- Rides on a carriage, holds the moving end of a flat cable that stands on edge, and backs the cable where it leaves toward its rolling loop.
- Datum: middle of the carriage's arm (x), front fixing thread (y, to the rear), top of the block under the part (z).
- Block: M3 threads at y = 0 and 12 mm, both at x = 0. The arm's tube ends at y = −6 mm and stands higher than the block. Four screw heads, 5.5 mm across and 3 mm high, stand on the block at x = ±10.5 mm, y = −1 and 11 mm.
- Cable: 18 × 1 mm, lying against a face at y = 37.5 mm, middle at z = 24.5 mm. It leaves toward −x.
- Cable clamp: on the rear of that face, two M3 screws from behind at x = 30 mm, z = 12 and 37 mm.
- Plugs behind the block reach z = 1 mm.
- The block ends at y = 17 mm. Behind it turns a belt pulley, 15 mm across, with its middle at x = 0, y = 41 mm and its top at z = −1.5 mm; its 5 mm shaft reaches z = 0.
- Pull of the cable: up to 5 N. It rubs on the part at every stroke.
- One per product, 300 a year.

The fixing face is level and the cable's face upright, so a strip with one bend does the job. It is laser cut from 1.5 mm steel, bent, tumbled and painted black. Tumbling matters most: a laser-cut edge would wear through the cable.

The foot is 14 mm wide and starts 1 mm behind the arm's tube. Two 3.4 mm holes take its screws. The upright then widens into a blade of 53 × 35 mm with 3 mm corners. It reaches 46 mm from the clamp's middle toward the loop, so the cable has a flat back before it starts to roll. The blade's lower edge lies 7 mm above the block, clear of the plugs.

Two 4.2 mm holes take pressed-in M3 nuts for the clamp. A pull of 5 N at 24.5 mm height twists the foot with 3 × 5 × 24.5 / (14 × 1.5²) = 12 MPa, well within mild steel.

The model, in FreeCAD:

```python
"""Ribbon guide. The brief's datum lies at x = 0, y = 30, z = 19 here; the axes point the same way."""

from math import radians, cos, sin

import FreeCAD as App
import Part
from FreeCAD import Vector

SHEET = 1.5
BEND_R = 1.5
CLEAR = {2.5: 2.9, 3: 3.4, 4: 4.5, 5: 5.5}
CLINCH_HOLE = {2.5: 4.2, 3: 4.2, 4: 5.4, 5: 6.4}
ARM_Z = 158.5
ARM_H = 21
ARM_WALL = 2
ARM_REAR = 24
RIBBON_Z = 202
RIBBON_CLAMP = (12, 35, 5)
RIBBON_SCREW_GAP = 25
GUIDE_Y, GUIDE_X, GUIDE_FOOT, GUIDE_SCREWS, MOVING_CLAMP_X = 67.5, (-16, 37), 14, [(0, 30), (0, 42)], 30  # places from the program's origin; GUIDE_FOOT is a width
DOWN = Vector(0, 0, -1)
REAR = Vector(0, 1, 0)


def about(half, middle=0):
    return middle - half, middle + half


def holes(spots, way, d, depth):
    """Holes into a face that looks along way."""
    return [Part.makeCylinder(d / 2, depth, Vector(*spot), way * -1) for spot in spots]


def strip(x, start, corner, end, t=SHEET):
    """The section of sheet that runs along y from start, then bends up to end."""
    y, z = corner
    r = BEND_R + t
    cy, cz = y - r, z + r

    def bend(radius):
        points = [Vector(x, cy + radius * cos(radians(a)), cz + radius * sin(radians(a))) for a in (-90, -45, 0)]
        return points[0], points[2], Part.Arc(*points).toShape()

    outer_a, outer_b, outer = bend(r)
    inner_a, inner_b, inner = bend(BEND_R)
    foot = Vector(x, start, z)
    foot_back = Vector(x, start, z + t)
    top = Vector(x, y, end)
    top_back = Vector(x, y - t, end)
    edges = [
        Part.makeLine(foot, outer_a),
        outer,
        Part.makeLine(outer_b, top),
        Part.makeLine(top, top_back),
        Part.makeLine(top_back, inner_b),
        inner,
        Part.makeLine(inner_a, foot_back),
        Part.makeLine(foot_back, foot),
    ]
    return Part.Face(Part.Wire(edges))


ROOM_Z = (ARM_WALL, ARM_H - ARM_WALL)
GUIDE_Z = RIBBON_Z - ARM_Z

low, high = about(RIBBON_CLAMP[1] / 2, GUIDE_Z)
foot = strip(-GUIDE_FOOT / 2, ARM_REAR + 1, (GUIDE_Y, ROOM_Z[1]), GUIDE_Z).extrude(Vector(GUIDE_FOOT, 0, 0))

blade = Part.makeBox(GUIDE_X[1] - GUIDE_X[0], SHEET, high - low, Vector(GUIDE_X[0], GUIDE_Y - SHEET, low))
blade = blade.makeFillet(3, [e for e in blade.Edges if abs(e.Length - SHEET) < 1e-6])

guide = foot.fuse(blade).removeSplitter()
guide = guide.cut(
    holes([(x, y, ROOM_Z[1]) for x, y in GUIDE_SCREWS], DOWN, CLEAR[3], SHEET)
    + holes([(MOVING_CLAMP_X, GUIDE_Y, z) for z in about(RIBBON_SCREW_GAP / 2, GUIDE_Z)], REAR, CLINCH_HOLE[3], SHEET)
)

result = guide.removeSplitter()
Part.show(result)
```
